A pair of these links joins each crank of a vacuum breaker to the spring cup that drives the contact. Three poles need six links, or 12,000 a year.

- Two parallel pins, 50 mm apart. Each has a 10.03 mm seat under its head, which must sit tight in one link of the pair. Its 9.95 mm journal must turn freely in the other. Both links are to be the same part.
- Each seat is 4 mm long.
- Load: the pair pushes with 2.0 kN when the contacts are closed, so 1.0 kN a link, and pulls when they open.
- The link swings between 7° and 26° from vertical, 10,000 times each way.
- Room at the lower pin: the cup's shoulder lies 12 mm below the pin's centre.
- Room at the upper pin: a 25 mm shaft passes 28 mm from the pin's centre.
- Dry air inside a closed tank, from -25 °C.

Simple flat links suffice here, because the load is small and lies in their plane.

S355 strip, 4 mm thick, is blanked with undersized holes. These are then reamed in a jig, which holds the 50 mm between them alike on every link; a pair of unequal links would twist its pins. At 12,000 a year a blanking tool is worthwhile. Zinc plating follows.

- **Thickness 4 mm.** It covers the pin's whole seat. Beside a hole, 1,000 N/((22 - 10) x 4) gives 21 MPa, far below what S355 bears.
- **Eyes of 11 mm radius.** The lower one clears the cup's shoulder by 1 mm, and the upper one the shaft by 4.5 mm. Tangents join them, so the link has no waist.
- **Holes of 10 mm.** The pin's seat is 0.03 mm larger and presses in; its journal is 0.05 mm smaller and runs free. One hole size thus serves both links of a pair.

The part in CadQuery (millimetres):

```python
"""Pole link."""

import cadquery as cq

POLE_LINK = 50
LINK_T = 4
PIN_D = 10

length = POLE_LINK
eye = 11
thickness = LINK_T

result = (
    cq.Workplane("XY")
    .center(length / 2, 0)
    .slot2D(length + 2 * eye, 2 * eye)
    .extrude(thickness)
    .cut(
        cq.Workplane("XY")
        .pushPoints([(0, 0), (length, 0)])
        .circle(PIN_D / 2)
        .extrude(thickness)
    )
)
```
